- Closes the mouth of a lifting hook so that a slack sling can't slip off. A sling pushes it inward to enter; a spring returns it.
- Datum: the pivot axis, with distances along the closed latch toward the hook's tip.
- Pivot: a lug on the hook, 8 mm thick. An M4 screw runs through a 6 mm spacer tube in the lug.
- Spring: a coil about 7 mm wide and 9 mm across sits on the tube on each side of the lug. Its two legs, 10.5 mm either side of the middle, reach to 23 mm and press the latch outward from inside; the loop between the coils bears on the hook.
- Hook's tip: a notch from about 43 to 50 mm, whose wall, 9.5 mm to the outer side, stops the latch. Beyond it the tip is about 23 mm thick. A ledge on each side begins at 56.5 mm, measured 12 mm from the middle.
- It must swing 79° inward.
- Load: a sling leaning on it from inside, never the lifted load.
- Outdoors, knocked about. 6,000 a year.

A light part with a pivot on both sides of a lug, wanted 6,000 times a year, suits a stamped channel. DC01 sheet 1.5 mm thick bends cleanly at an inside radius of one thickness, and is painted.

The lug takes 4 mm on each side of the middle and a spring coil about 7 mm more, so the cheeks stand 24 mm apart inside and 27 mm outside. Each has a 4.3 mm hole for the screw, which clamps them to the tube's ends.

The web joins the cheeks from 3 to 47 mm. Its back lies 9.5 mm from the pivot line and rests against the notch's wall, so a sling that leans outward is held by the hook as well as by the screw. The cheeks run on as a fork to 54 mm, astride the tip with about 0.5 mm free on each side, and end 2.5 mm short of the ledge.

A rib 2 mm high, embossed in the web, stiffens it.

CAD program (build123d, mm):

```python
"""Latch. A channel along x from its pivot; its back, at +y, rests in the notch of the hook's tip."""

import math
from itertools import pairwise
from build123d import *

LATCH_SCREW = 4
LATCH_T, LATCH_W, LATCH_L, LATCH_BACK, LATCH_EAR = 1.5, 27, 54, 9.5, 6.5
LATCH_WEB = (3, 47)
LATCH_HOLE = LATCH_SCREW + 0.3
LATCH_RIB = (23, 24, 7, 2)  # embossed: middle, length, width, height


def rounded(corners):
    """A face with corners (x, y, radius)."""
    clockwise = sum(a[0] * b[1] - a[1] * b[0] for a, b in pairwise(corners + corners[:1])) < 0
    with BuildSketch() as face:
        Polygon(*[corner[:2] for corner in corners[::-1 if clockwise else 1]], align=None)
        for radius in sorted({corner[2] for corner in corners} - {0}):
            fillet([v for v in face.vertices() if any(r == radius and math.hypot(v.X - x, v.Y - y) < 1e-4 for x, y, r in corners)], radius)
    return face.sketch


LATCH_CHEEK = [(-LATCH_EAR, LATCH_EAR, 6), (-LATCH_EAR, -LATCH_EAR, 6), (5, -LATCH_EAR, 6), (14, 1.5, 8), (LATCH_L, 1.5, 2), (LATCH_L, LATCH_EAR, 2)]

with BuildPart() as latch:
    with BuildSketch(Plane.YZ.offset(LATCH_WEB[0])):
        w = LATCH_W / 2
        add(rounded([(LATCH_EAR, -w, 0), (LATCH_BACK, -w, 2.99), (LATCH_BACK, w, 2.99), (LATCH_EAR, w, 0)]))
        w, back = w - LATCH_T, LATCH_BACK - LATCH_T
        add(rounded([(0, -w, 0), (back, -w, 1.49), (back, w, 1.49), (0, w, 0)]), mode=Mode.SUBTRACT)
    extrude(amount=LATCH_WEB[1] - LATCH_WEB[0])
    with BuildSketch(Plane.XY.offset(w), Plane.XY.offset(-LATCH_W / 2)):
        add(rounded(LATCH_CHEEK))
        Circle(LATCH_HOLE / 2, mode=Mode.SUBTRACT)
    extrude(amount=LATCH_T)
    at, length, width, height = LATCH_RIB
    for y, mode in ((LATCH_BACK, Mode.ADD), (LATCH_BACK - LATCH_T, Mode.SUBTRACT)):
        with BuildSketch(Plane((at, y, 0), x_dir=(1, 0, 0), z_dir=(0, 1, 0))):
            SlotOverall(length + 2 * height, width + 2 * height)
        extrude(amount=height, taper=45, mode=mode)

result = latch.part
```
